The rear propeller of a drone is held on its motor shaft by a single nut, which is also the rounded tail end that people see. Please design that nut.

Datum: the propeller hub's rear face, 19 mm across. The shaft sticks out 11 mm from it and has an M6 × 1 left-hand thread. The motor gives up to 0.58 N m at up to 10,000 rpm. Crews change propellers in the field, with no room in the kit for a large spanner. Nothing limits the length behind the propeller, but the air should leave it smoothly. It works outdoors in light rain. The run is 120 a year.

Everything here is round about one axis, so I turn it from 6061-T6 bar. At 10,000 rpm that also keeps it in balance.

The base is 21 mm across, so it covers the 19 mm hub and clamps its whole face. The M6 left-hand thread is 13 mm deep. It takes all 11 mm of shaft without bottoming, so the clamping force reaches the hub. The tapping hole goes on to 17 mm to give the tap room.

The first 12 mm are cylindrical. Behind them one arc runs into a round tip of 5 mm radius, for a length of 34 mm and no edge in the airflow.

Spanner flats would spoil that shape, so a cross hole takes a 3 mm tommy bar, or any rod of that size. The hole is 3.2 mm, because one of 3.0 mm would leave such a bar no play. It lies 23 mm from the base, about 3 mm beyond the end of the drilled hole, in solid metal.

The model, in CadQuery:

```python
"""Spinner. The pusher's nut, set with a tommy bar. Its M6 is left-handed, so that the propeller's drag tightens it."""

import math
import cadquery as cq

PUSHER_SHAFT = 6
SPINNER_D, SPINNER_LENGTH, SPINNER_SHOULDER, SPINNER_TIP, SPINNER_THREAD, SPINNER_HOLE = 21, 34, 12, 5, 13, 17
SPINNER_CHAMFER, TOMMY_AT, TOMMY_D = 0.5, 23, 3.2  # the hole leaves a bar of 3 a play of 0.2

SPINNER_RUN, SPINNER_RISE = SPINNER_LENGTH - SPINNER_TIP - SPINNER_SHOULDER, SPINNER_D / 2 - SPINNER_TIP
SPINNER_ARC = SPINNER_TIP + (SPINNER_RUN ** 2 + SPINNER_RISE ** 2) / (2 * SPINNER_RISE)
SPINNER_LEAN = math.asin(SPINNER_RUN / (SPINNER_ARC - SPINNER_TIP))
SPINNER_BLEND = (SPINNER_TIP * math.cos(SPINNER_LEAN), SPINNER_LENGTH - SPINNER_TIP * (1 - math.sin(SPINNER_LEAN)))

r, core = SPINNER_D / 2, PUSHER_SHAFT / 2 - 0.5
spinner = (
    cq.Workplane("XZ")
    .moveTo(0, SPINNER_HOLE + core * math.tan(math.radians(31)))
    .lineTo(core, SPINNER_HOLE)
    .lineTo(core, SPINNER_THREAD)
    .lineTo(PUSHER_SHAFT / 2, SPINNER_THREAD)
    .lineTo(PUSHER_SHAFT / 2, 0)
    .lineTo(r - SPINNER_CHAMFER, 0)
    .lineTo(r, SPINNER_CHAMFER)
    .lineTo(r, SPINNER_SHOULDER)
    .tangentArcPoint(SPINNER_BLEND, relative=False)
    .tangentArcPoint((0, SPINNER_LENGTH), relative=False)
    .close()
    .revolve(360, (0, 0, 0), (0, 1, 0))
)
tommy = cq.Workplane("XZ").center(0, TOMMY_AT).circle(TOMMY_D / 2).extrude(r, both=True)

result = spinner.cut(tommy)
```
